A drone's retracting leg swings between two side plates, one on each side of a 32 mm wide hanger. Design the plate; both are the same, and we need 120 a year.

Coordinates are (inboard, up) from the leg's pivot. Three pins, 6 in diameter, run through both plates: the leg's pivot at (0, 0), the down lock's pivot at (43, 23) and the actuator's rear eye at (150, 82). The hanger's side has M4 threads at (99, 86) and (63, 86), and 5 mm dowels standing out at (81, 86) and (51, 86). The hanger's flange lies overhead at 93.9.

In a hard landing each plate gets 1,300 N at the lock's pivot, an equal push back at the leg's pivot, and 53 N m about the hanger's fixings. The actuator adds 150 N. Mud and rain.

All the forces lie in the plate's own plane, so a flat profile does the work. It is laser cut from 3 mm aluminium 6061-T6.

At the lock's pivot, 1,300 N on 6 × 3 mm is 72 MPa. If the two dowels took the 53 N m alone, 30 mm apart, each would see about 1,770 N, or 118 MPa on 5 × 3 mm. Both are well under the yield of 6061.

The plate is broad between hanger and leg, where the landing load runs. Only a tail 19 high goes on to the actuator, whose 150 N is small. The top edge lies 0.5 under the flange, so the fixings locate the plate and the flange does not.

A laser edge is too rough for a pivot, so pin and dowel holes are drilled and reamed in a jig. The dowel holes are 5.1, so that the plate comes off by hand for service.

CAD program (CadQuery, mm):

```python
"""Retract cheek."""

import math
import cadquery as cq

CLEAR = {2.5: 2.9, 3: 3.4, 4: 4.5, 5: 5.5, 6: 6.6}
FLOOR_Z = 780
LOWER_T = 2
BELLY_Z = FLOOR_Z - LOWER_T
SPLAY = 15.6
LEG_L = 682
LEG_OFFSET = 14
SLEEVE_D = 35
PIVOT_Z = SLEEVE_D / 2 + LEG_OFFSET * math.sin(math.radians(SPLAY)) + LEG_L * math.cos(math.radians(SPLAY))
HANGER_TOP = BELLY_Z - PIVOT_Z
CHEEK_T = 3
LEG_PIN_D = 6
LOCK_PIVOT = (-43, 23)
TRUNNION = (-150, 82)
WEB_Y = -81
HANGER_FLANGE = (32, 6)
CHEEK_SCREWS, CHEEK_DOWELS = [(-99, 86), (-63, 86)], [(WEB_Y, 86), (-51, 86)]
DOWEL_HOLE = 5.1


def outline(corners):
    """A face through corners (u, v) or (u, v, radius)."""
    points = [c[:2] for c in corners]
    sketch = cq.Sketch().polygon([*points, points[0]])
    for c in corners:
        if len(c) > 2:
            corner = cq.selectors.NearestToPointSelector((c[0], c[1], 0))
            sketch = sketch.reset().vertices(corner).fillet(c[2])
    return sketch.reset()


def prism(corners, length):
    return cq.Workplane("XY").placeSketch(outline(corners)).extrude(length)


def block(x, y, z):
    """A box between pairs of coordinates."""
    return cq.Workplane("XY").box(x[1] - x[0], y[1] - y[0], z[1] - z[0], centered=False).translate((x[0], y[0], z[0]))


def drilled(d, places, depth):
    return cq.Workplane("XY").pushPoints(places).circle(d / 2).extrude(depth)


CHEEK_BACK = [(-107, HANGER_TOP), (-56, HANGER_TOP), (-29, 74)]
FLANGE_UNDER = HANGER_TOP - HANGER_FLANGE[1]


def make_retract_cheek():
    """Its tail runs inboard under the belly to the actuator's rear eye.
    Drawn flat from the leg's pivot, x outboard and y up, so the brief's inboard distances are negative here."""
    tail = TRUNNION[0] - 9
    return (
        prism([(tail, FLANGE_UNDER - 0.5, 8), (CHEEK_BACK[0][0], FLANGE_UNDER - 0.5), *CHEEK_BACK[:2], (*CHEEK_BACK[2], 30), (1, 51, 14),
               (10, -10, 9), (-19, -10, 10), (-46, 14, 10), (-80, 42, 20), (-107, 74, 20), (tail, 74, 8)], CHEEK_T)
        .cut(block((-110, 0), (FLANGE_UNDER - 0.5, HANGER_TOP), (0, CHEEK_T)))
        .cut(drilled(LEG_PIN_D, [(0, 0), LOCK_PIVOT, TRUNNION], CHEEK_T))
        .cut(drilled(CLEAR[4], CHEEK_SCREWS, CHEEK_T))
        .cut(drilled(DOWEL_HOLE, CHEEK_DOWELS, CHEEK_T))
    )


result = make_retract_cheek()
```
